A small toothed wheel drives a 60-tooth wheel at 3:1 through an AT5 belt 50 mm wide, in a machine that reverses up to 80 times a minute for weeks. Measured from the gearbox flange, the belt runs from 11 to 61 mm; side plates on the large wheel guide it. The gearbox shaft is 13.98 mm thick, free from 5 to 35 mm, and has a key 5 mm wide and 25 mm long that stands 2 mm proud. From the far end a 13.97 mm stub enters by 18 mm, and its collar starts at 62 mm. The torque peaks at 20 N m both ways. Production is 400 a year.

A ratio of 3:1 to 60 teeth gives 20 teeth. I saw the wheel from aluminium AT5 pulley bar, then face it, ream the bore and broach the keyway. The teeth come with the bar, so nothing has to be hobbed.

It is 57 mm long and fills the space from the shaft's collar to the stub's, covering the whole belt. It needs no flanges, because the large wheel guides the belt.

The 14 mm bore leaves room for retaining compound on the shaft. At 20 N m the bond carries 2,860 N over about 1,170 mm², or 2.4 MPa, and spares the key the constant reversals. The keyway is 2.3 mm deep and leaves about 5 mm of metal under a tooth gap. It runs right through, which suits broaching. Both ends of the bore have a 0.5 mm lead-in.

CAD program (build123d, mm):

```python
"""Pinion. Origin on its axis, at the end against the gearbox shaft's collar, 5 mm from the gearbox flange; +Z points away from the gearbox."""

import math
from build123d import *

DOWN = (Align.CENTER, Align.CENTER, Align.MAX)
BELT = dict(x=-63, width=50, back=1.5, pitch=5, length=420, cord=0.61, groove=(3.7, 2.7, 1.1))
PINION = dict(teeth=20, length=57, bore=14, keyway=2.3)
KEY = (5, 25)  # DIN 6885 A 5 x 5 x 25


def turned(point, centre, angle):
    y, z, a = point[0] - centre[0], point[1] - centre[1], math.radians(angle)
    return centre[0] + y * math.cos(a) - z * math.sin(a), centre[1] + y * math.sin(a) + z * math.cos(a)


def lead_in(places, d, size=0.5):
    with Locations(*places):
        Cone(d / 2, d / 2 + size, size, align=DOWN, mode=Mode.SUBTRACT)


def tip_radius(teeth):
    return teeth * BELT["pitch"] / (2 * math.pi) - BELT["cord"]


def tooth_corners(teeth):
    """The outline of AT5 pulley bar."""
    mouth, root, deep = BELT["groove"]
    r = tip_radius(teeth)
    groove = [(math.sqrt(r**2 - mouth**2 / 4), -mouth / 2), (r - deep, -root / 2), (r - deep, root / 2), (math.sqrt(r**2 - mouth**2 / 4), mouth / 2)]
    return [turned(p, (0, 0), 360 * i / teeth) for i in range(teeth) for p in groove]


d, length = PINION["bore"], PINION["length"]
with BuildPart() as pinion:
    with BuildSketch():
        Polygon(*tooth_corners(PINION["teeth"]), align=None)
        Circle(d / 2, mode=Mode.SUBTRACT)
        Rectangle(d / 2 + PINION["keyway"], KEY[0], align=(Align.MIN, Align.CENTER), mode=Mode.SUBTRACT)  # DIN 6885 keyway
    extrude(amount=length)
    lead_in([Pos(0, 0, length), Rot(180, 0, 0)], d)

result = pinion.part
```
